The lithium-ion pack of a small floor robot goes in from below, and this part closes its bay. The pack is 135 x 38 x 38 mm, its long edges rounded to 8 mm, and weighs 420 g, so 4.1 N rests on the cover.

Datum is the robot's underside, z up, with the origin under the middle of the bay. The chassis has a recess of 164.4 x 45.4 mm with 5 mm corners, 2.2 mm deep. From it the bay opens upward with a mouth of 139 x 40 mm. At x = ±76 it has round wells 10.6 mm across, 4.8 mm deep, and above each a boss with a pilot hole of 2.3 mm, 8 mm deep, for a thread-forming screw 2.9 x 9.5 mm. The pack's lower face is at z = 3.95. A foam pad 120 x 20 x 2.5 mm goes between pack and cover.

The underside runs 10 mm above the floor, over sills and carpet edges, so nothing may stand out below. It is opened only to change the pack. IEC 60335-1 asks for flame resistance here. Quantity: 200,000 a year.

A flat lid beside a lithium pack, in this number, is a moulding in PC-ABS V0.

The plate is 164 x 45 mm and 1.6 mm thick. In the 2.2 mm recess its lower face lies 0.6 mm inside the underside, which gives it room to sag. Above it 1.75 mm remain to the pack, so the 2.5 mm foam is squeezed by 0.75 mm.

The screws need more depth than the plate has. At each end a cup rises 2.6 mm into the chassis's well. The head, 2.4 mm high, sits in a pocket whose floor is 2.8 mm above the underside. It stands 0.2 mm out of the plate but stays 0.4 mm inside the surface, where a sill cannot catch it.

A plain plate 2.2 mm thick, flush with the underside, would miss the need. Held at two screws 152 mm apart, it sags a little over 2 mm in the middle under 4.1 N if its ends can turn, and about 0.5 mm even if the screwed cups hold them straight. Its long edges then stand out of the underside by as much, where a sill can catch them. A bow moulded into it would not help, as the screws pull the cups flat against the chassis and the bow with them.

So the plate has two ribs on its upper face, 1.2 mm thick, 4 mm high and 134 mm long, with their outer faces at y = ±19.5, where the pack's rounded edges leave room. They raise the section's second moment of area from 15 to 95 mm⁴. The foam's designer is asked for two pads of 20 x 20 x 2.5 mm at x = ±57, close to the screws, in place of the long one. The sag is then about 0.5 mm if the ends can turn and just under 0.2 mm if they are held straight, as the ribs stop 9 mm short of the screws and the bare plate bends there. Either is less than the 0.6 mm by which the plate is set in, so nothing stands out below. The cups hold the ends nearly straight, which leaves room for creep. With the long pad the sag could reach 1 mm, and the plate would stand 0.4 mm out.

The two pads bear 5 kPa, three times the pressure on the long one. Their foam must give 30 % at that load, and rattling has to be tested.

The part in OpenSCAD (millimetres):

```openscad
// Battery cover. Here z = 0 is the floor; the brief's datum, the robot's underside, lies at z = BELLY.

$fn = 96;
eps = 0.01;

DRAFT = 0.5;
THIN = 2.0;
CLEAR = 3.2;
BELLY = 10;
BATTERY = [135, 38, 38];
COVER_SCREW_X = 76;
COVER_CUP_Z = 14.8;
SET_IN = 0.6;  // the plate lies this far inside the underside, as room to sag
STIFFENER = [134, 1.2, 4];  // length, thickness and height of the ribs beside the pack

CUP_DRAFT = 2;
PLATE_TOP = BELLY + 2.2;

module panel(w, h, r) {
    offset(r = r) square([w - 2 * r, h - 2 * r], center = true);
}

// A round boss or pocket of radius r at z = a, narrowing by lean degrees up to z = b.
// It reaches down by root below a, along the same slope.
module drafted_disc(r, a, b, lean, root = 0) {
    translate([0, 0, a - root])
        cylinder(h = b - a + root, r1 = r + root * tan(lean), r2 = r - (b - a) * tan(lean));
}

// A rib of the given size at z = 0, narrowing by DRAFT upwards and rooted eps below.
module stiffener(size) {
    foot = [size[0], size[1]] + 2 * eps * tan(DRAFT) * [1, 1];
    top = [size[0], size[1]] - 2 * size[2] * tan(DRAFT) * [1, 1];
    translate([0, 0, -eps])
        linear_extrude(height = size[2] + eps, scale = [top[0] / foot[0], top[1] / foot[1]])
            square(foot, center = true);
}

difference() {
    union() {
        translate([0, 0, BELLY + SET_IN])
            linear_extrude(height = PLATE_TOP - BELLY - SET_IN)
                panel(2 * COVER_SCREW_X + 12, BATTERY[1] + 7, 5);

        for (side = [-1, 1])  // under the pack's rounded edges
            translate([0, side * (BATTERY[1] + 1 - STIFFENER[1]) / 2, PLATE_TOP])
                stiffener(STIFFENER);

        for (x = [-COVER_SCREW_X, COVER_SCREW_X])
            translate([x, 0, 0])
                drafted_disc(5, PLATE_TOP, COVER_CUP_Z, CUP_DRAFT, eps);
    }

    for (x = [-COVER_SCREW_X, COVER_SCREW_X])
        translate([x, 0, 0]) {
            drafted_disc(3.2, BELLY, COVER_CUP_Z - THIN, CUP_DRAFT);
            translate([0, 0, BELLY])
                cylinder(h = COVER_CUP_Z - BELLY + 1, r = CLEAR / 2);
        }
}
```
